- Covers a ring of screw heads beside the seam of a robot joint, and gives the joint a soft edge.
- Seat: a groove floor of 89 mm diameter in a painted aluminium shell of 91 mm. The groove is 12.25 mm wide. One side ends in a shoulder; the other is open to the seam.
- Eight sunk M3 heads lie 0.2 mm under the floor, 6.3 mm from the seam's middle.
- Across a 0.5 mm gap, an equal groove and cover turn past at up to 180°/s. The two must not rub.
- A fitter must be able to take it off without tools and put the same one back.
- It may stand out from the shell by up to 1.5 mm.
- Hands, oil mist and splashes; up to 40 °C outside, a warm shell beneath.
- 2,400 a year.

A closed elastic ring needs no glue, clip or joint, and goes back on after service. Silicone suits the warm shell and stays soft. It is pressed in a simple ring mould, which 2,400 a year easily carry.

The bore is moulded at 84 mm for an 89 mm seat, so the band stays stretched by 6%. That grip alone holds it, since the groove has a shoulder on one side only.

The warm shell sets that size. At 60 °C, 40 K above the room, silicone grows by about 1% and aluminium by 0.1%. A bore of 87.7 mm, stretched by 1.5% cold, would keep only 0.6%. At 2 MPa and a friction of 0.5, less than 1 N would then slide the band, and a hand could push it across the gap to rub on its neighbour. The 84 mm bore keeps 5%. On a section of 21 mm² that is a pull of 2.1 N round the band, and 2.1 x 2π x 0.5, or about 7 N, to slide it. That withstands a hand that brushes past. A finger hooked behind its edge can still shift it, as a fitter without tools must be able to; it then has to be pushed back against the shoulder.

The band is moulded 12.25 mm wide, and draws in to 11.9 mm when stretched on, which covers the heads. Laid against the shoulder, it ends 0.35 mm short of the shell's edge when cold. It adds nothing toward the seam, so at least the 0.5 mm gap to its turning neighbour remains.

As moulded it is 1.75 mm thick and 87.5 mm outside. Stretched on, it stands about 0.7 mm proud of the shell, so a hand or a tool meets rubber before paint. The section is a plain rectangle.

The part in FreeCAD (millimetres):

```python
"""Joint band. One on each side of a large joint's seam, over the screws."""

import FreeCAD as App
import Part
from FreeCAD import Vector

BIG_R = 45.5
SEAM = 0.25  # half the gap between two shells
BAND_W, BAND_T, BAND_WALL = 12.5, 1, 1.75  # BAND_T is the groove's depth
BAND_GRIP = 2.5  # bands are drawn as moulded; stretched on, they stand out by BAND_GRIP more. It keeps 5% of stretch on a warm shell


def ring(bore, outside, z0, z1):
    base = Vector(0, 0, z0)
    outer = Part.makeCylinder(outside / 2, z1 - z0, base)
    return outer.cut(Part.makeCylinder(bore / 2, z1 - z0, base))


bore = 2 * (BIG_R - BAND_T - BAND_GRIP)

result = ring(bore, bore + 2 * BAND_WALL, SEAM, BAND_W)
Part.show(result)
```
